Job: cover the front and sides of a walking robot's right shin and carry a sensor port on the outer side. Knee and ankle must stay free in front, and the back stays open.

Datum: knee axis, x to the robot's left (so the outer side is -x), y to the back, z up.
- Servo: front face at y = -10.5, x = ±14, from z = -27 down.
- Servo holder: M2 threads at y = 0.7, z = -37, opening at x = ±16.6.
- Knee bracket: screw heads to 20.6 mm from the middle. A cable clamp on its outer side reaches 22.2 mm, between z = -9.3 and -15.3.
- Ankle bracket: 23 mm wide, turns about y = 0, z = -59.5, up to 90 degrees forward and back from straight down. Its web lies 22 mm from that axis, its screw heads reach 20.6 mm from the middle.
- Port: upright, centred at y = 1.5, z = -34.8. Face 18 x 6 mm, standing 1.6 mm from a flange 28 x 7.4 x 2.2 mm, with M2 threads 23.4 mm apart.
- The port hides the outer holder thread, which must still be used.
- Finish: silver. Volume: 5,000 a year.

Two side plates joined by a bridge in front leave the joints free: the bridge spans only z = -20 to -44.5. The shape opens to the back, so it is injection moulded in PC-ABS, drawn forward, with a slide on each side for holes and port. It is then painted.

The plates' outsides stand 24 mm from the middle. With 1.4 mm walls they clear the cable clamp by about 0.3 mm at its front end, where the draft brings them closest. Below z = -17, past the clamp, they thicken to 1.9 mm to stiffen the areas round port and screws.

Hollow seats reach in to the holder's threads without thick plastic that would sink. On the inner side a long countersunk screw goes through plate and seat. On the outer side a flat-headed screw is driven through the port's opening before the port goes in. The seat ends 3.9 mm behind the plate, so the port, 3.8 mm deep in all, slips in from the back. Two thin ribs bear on the servo's front.

The model, in CadQuery:

```python
"""Right shin cover."""

import math
import cadquery as cq

SIDES = (1, -1)
FAR = 90  # a cut that runs right through
SHEET = 1.5
WALL = 1.4
DRAFT = 0.7
CLEAR = 2.2
COLLAR = 1
SINK_D, SINK_CONE, SUNK = 4, 4.4, 0.1
SERVO_HALF = 10.5
SERVO_FACE = 14
FORK_PLAY = 0.1  # on each face of the servo, in its holder; the screws draw it shut
REACH = 22
CRADLE_OUT = 37.5  # from the servo's axis to the back of its cradle
SHIN_SCREW_X, SHIN_SCREW_Y = 22.5, 0.7
LIMB = CRADLE_OUT + REACH  # from the knee's axis to the ankle's
SEAT_HALF, SEAT_WALL, LUG_HALF = 2.2, 0.95, 2.8  # the covers' screw seats are hollow
SHIN_HALF, SHIN_FRONT, SHIN_BACK, SHIN_END, SHIN_CORNER = 24, -16.3, 12.5, -70.5, 3.6
SHIN_WINDOW, SHIN_BRIDGE = 19, (-20, -44.5)
SHIN_PORT, SHIN_PORT_WALL, SHIN_LUG = (1.5, -34.8), 1.9, 18.2
BEARER, BEARER_X = 0.95, 9  # ribs by which the leg's covers bear on their servos
PORT_LONG = 18
PORT_WIDE = 6
PORT_SCREW = 11.7


def outline(plane, points):
    """A closed wire on a workplane through corners (u, v) or (u, v, radius)."""
    spots = [cq.Vector(p[0], p[1], 0) for p in points]
    path = plane
    for k, here in enumerate(spots):
        back, on = (spots[k - 1] - here).normalized(), (spots[(k + 1) % len(spots)] - here).normalized()
        r, half = (points[k][2] if len(points[k]) > 2 else 0), back.getAngle(on) / 2
        run = r / math.tan(half)
        start, end = here + back * run, here + on * run
        path = path.lineTo(start.x, start.y) if k else path.moveTo(start.x, start.y)
        if r:
            middle = here + (back + on).normalized() * (r / math.sin(half) - r)
            path = path.threePointArc((middle.x, middle.y), (end.x, end.y))
    return path.close()


def box(u0, u1, v0, v1, r=0):
    return [(u0, v0, r), (u1, v0, r), (u1, v1, r), (u0, v1, r)]


def both(half):
    """A symmetric outline from its right half."""
    return half + [(-p[0], *p[1:]) for p in reversed(half)]


def lean(depth, draft=DRAFT):
    return abs(depth) * math.tan(math.radians(draft))


def stack(sections):
    """A ruled loft along y through rectangles (y, x0, x1, z0, z1)."""
    wires = [
        cq.Wire.makePolygon([cq.Vector(x0, y, z0), cq.Vector(x1, y, z0), cq.Vector(x1, y, z1), cq.Vector(x0, y, z1)], close=True)
        for y, x0, x1, z0, z1 in sections
    ]
    return cq.Workplane(obj=cq.Solid.makeLoft(wires, True))


def countersink(spot, face, through, sunk=SUNK):
    """The cutter of a clearance hole along x for a 90 degree head that lies sunk under the face."""
    out = math.copysign(1, face - through)
    rim = face - out * (sunk + (SINK_CONE - SINK_D) / 2)
    return (
        cq.Workplane("XY", origin=(0, *spot))
        .polyline([
            (face + out, 0),
            (face + out, SINK_D / 2),
            (rim, SINK_D / 2),
            (rim - out * (SINK_D - CLEAR) / 2, CLEAR / 2),
            (through, CLEAR / 2),
            (through, 0),
        ])
        .close()
        .revolve(360, (0, 0, 0), (1, 0, 0))
    )


FORK_FACE = SERVO_FACE + FORK_PLAY + SHEET
TONGUE_FACE = FORK_FACE + COLLAR


def screw_seat(screw, root, inner, outer, side, half=SEAT_HALF, slotted=True):
    """A thin-walled channel that runs along the pull from root to just past a screw. Its floor bears on the screw's tapped collar."""
    along, across = screw
    end = along + half - 0.4

    def section(at, hollow):
        draw = math.copysign(lean(along - at, 0.55), along - at)
        if hollow:
            floor, top, wide = inner + SEAT_WALL + draw, outer + 0.5, half - SEAT_WALL - draw
        else:
            floor, top, wide = inner - draw, outer, half + draw
        return at, side * floor, side * top, across - wide, across + wide

    seat = stack([section(at, False) for at in (root, end)]).cut(stack([section(at, True) for at in (root, end)]))
    if slotted:
        slot = box(along - CLEAR / 2, end + CLEAR, across - CLEAR / 2, across + CLEAR / 2, CLEAR / 2 - 0.01)
        seat = seat.cut(outline(cq.Workplane("YZ", origin=(side * (inner - 1), 0, 0)), slot).extrude(side * 2))
    return seat


SHIN_SIDE = [(SHIN_BACK, 0, 1), (SHIN_BACK, SHIN_END, 1.5), (SHIN_FRONT + SHIN_CORNER, SHIN_END + 0.35, 1.5),
             (SHIN_FRONT + SHIN_CORNER, SHIN_BRIDGE[1], 1), (-20, SHIN_BRIDGE[1] + 0.1), (-20, -0.45)]
SHIN_NOTCH = both([(SHIN_WINDOW, SHIN_BRIDGE[0], 2), (SHIN_WINDOW, 5)])
SHIN_SCREW = (SHIN_SCREW_Y, SHIN_SCREW_X - LIMB)
SHIN_PORT_ROOM = [(SHIN_LUG + 0.06, SHIN_PORT[0] - 4), (SHIN_HALF, SHIN_PORT[0] - 4), (SHIN_HALF, 6), (SHIN_LUG - 0.04, 6)]
SHIN_PORT_SCREWS = [(SHIN_PORT[0], SHIN_PORT[1] + s * PORT_SCREW) for s in SIDES]


def shin_body(wall=0):
    side = SHIN_HALF + lean(SHIN_BACK)
    plan = both([(SHIN_HALF - SHIN_CORNER, SHIN_FRONT, 3), (SHIN_HALF - lean(SHIN_FRONT + SHIN_CORNER), SHIN_FRONT + SHIN_CORNER, 3),
                 (side, SHIN_BACK + wall)])
    wire = outline(cq.Workplane("XY"), plan)
    if wall:
        wire = wire.offset2D(-wall)
    return wire.extrude(SHIN_END)


def make_left_shin_cover():
    """Two side plates and the bridge between them; the outer one carries a sensor port, and behind it a lug for the cradle."""
    top, end = SHIN_BRIDGE
    ribs = screw_seat(SHIN_SCREW, SHIN_FRONT, TONGUE_FACE, SHIN_HALF, -1)
    ribs = ribs.union(screw_seat(SHIN_SCREW, SHIN_FRONT, TONGUE_FACE, SHIN_HALF, 1, LUG_HALF, False))
    for s in SIDES:
        x = s * BEARER_X
        ribs = ribs.union(stack([
            (y, x - BEARER / 2 - grow, x + BEARER / 2 + grow, end + 2 - grow, top - 8 + grow)
            for y, grow in ((-SERVO_HALF, 0), (SHIN_FRONT, lean(SHIN_FRONT + SERVO_HALF)))
        ]))
    ribs = ribs.cut(cq.Workplane("XY", origin=(0, 0, top)).polyline(SHIN_PORT_ROOM).close().extrude(end - top))
    # pads that stiffen the plates round the port and the screws
    rows = ((SHIN_FRONT, SHIN_PORT_WALL + lean(SHIN_FRONT), 0), (SHIN_BACK - 1.6, SHIN_PORT_WALL - lean(SHIN_BACK - 1.6), 0.35))
    for s in SIDES:
        ribs = ribs.union(stack([(y, s * (SHIN_HALF - thick), s * (SHIN_HALF + 1), -62 + draw, -17 - draw) for y, thick, draw in rows]))
    ribs = ribs.intersect(shin_body(WALL / 2))

    cover = (
        shin_body()
        .cut(shin_body(WALL))
        .intersect(outline(cq.Workplane("YZ"), SHIN_SIDE).extrude(FAR, both=True))
        .cut(outline(cq.Workplane("XZ"), SHIN_NOTCH).extrude(20))
        .union(ribs)
        .cut(countersink(SHIN_SCREW, -SHIN_HALF, -SHIN_HALF + SHIN_PORT_WALL + 0.1))
    )
    for spot in SHIN_PORT_SCREWS:
        cover = cover.cut(countersink(spot, SHIN_HALF, SHIN_HALF - 3))
    play = 0.1
    port = (
        cq.Workplane("YZ", origin=(SHIN_LUG + 1, *SHIN_PORT))
        .slot2D(PORT_LONG + 2 * play, PORT_WIDE + 2 * play, 90)
        .extrude(FAR - SHIN_LUG - 1)
    )
    lug_hole = cq.Workplane("YZ", origin=(SHIN_LUG, *SHIN_SCREW)).circle(CLEAR / 2).extrude(SERVO_FACE - SHIN_LUG)
    return cover.cut(port).cut(lug_hole)


result = make_left_shin_cover().mirror("YZ")
```
